The lid of an instrument case is screwed down only at the rear. Near each front corner a tongue under the lid must hook below the front panel's top flange and keep the lid's front edge down.

Datum: the lid's underside at its front edge; sideways places from the case's middle.

- Lid: 1.2 mm DC01 steel, powder coated once the tongues are on.
- Flange: ends 1 mm in front of the lid's edge; its underside lies 0.2 mm above the datum.
- Motion: the lid is lowered up to 10 mm behind its final place, then pushed forward by hand. The tongue must find its way under the flange despite powder and bending scatter.
- Free room: 165 to 210 mm from the middle on either side, and 6 mm down.
- Load: with the case turned over, half of the lid's 1.6 kg hangs on two tongues, 4 N each.
- Quantity: 6,000 a year.

A flat strip would have only 0.2 mm below the flange, and powder and bending scatter could close that. So the tongue is bent down by 8°. Its top then lies 0.6 mm below the flange at the flange's edge and 1.6 mm below it at the tip, which gives a lead-in as the lid slides forward.

The sloping part is 10 mm long and reaches about 7 mm under the flange, so drawing the lid back 10 mm frees it. Behind the bend a flat lap, 14 x 36 mm, is spot welded to the lid's underside, which leaves no screw heads on top.

I use the lid's own 1.2 mm DC01: equal sheets of one steel spot weld easily, and both are coated together. Laser cutting and one bend need no special tool at 6,000 a year.

The load is small. Even with the full 17 mm from the flange's edge to the lap's end as lever, 4 N gives 4 x 17 / (36 x 1.2² / 6) = 8 MPa. The corners are rounded to 3 mm.

CAD program (CadQuery, mm):

```python
"""Cover tongue.

The origin lies on the lid's underside where the bend begins, 2 mm behind the lid's front edge,
in the tongue's middle, 186 mm to either side of the case's middle; y runs to the front, z up.
"""

import math
import cadquery as cq

SHEET = 1.2  # lid and tongue
BEND = 1  # inside radius
STRIP_LAP, STRIP_RAMP, STRIP_SLOPE, STRIP_R = 14, 10, 8, 3
TONGUE_L = 36

length = TONGUE_L
t = SHEET

sin, cos = math.sin(math.radians(STRIP_SLOPE)), math.cos(math.radians(STRIP_SLOPE))
strip = (
    cq.Workplane("YZ")
    .moveTo(-STRIP_LAP, 0)
    .lineTo(0, 0)
    .tangentArcPoint(((t + BEND) * sin, (t + BEND) * (cos - 1)), relative=False)
    .line(STRIP_RAMP * cos, -STRIP_RAMP * sin)
    .line(-t * sin, -t * cos)
    .line(-STRIP_RAMP * cos, STRIP_RAMP * sin)
    .tangentArcPoint((0, -t), relative=False)
    .lineTo(-STRIP_LAP, -t)
    .close()
    .extrude(length / 2, both=True)
)

# the four corners, through the sheet
result = (
    strip.edges()
    .filter(lambda edge: math.isclose(edge.Length(), t, abs_tol=1e-6))
    .fillet(STRIP_R)
)
```
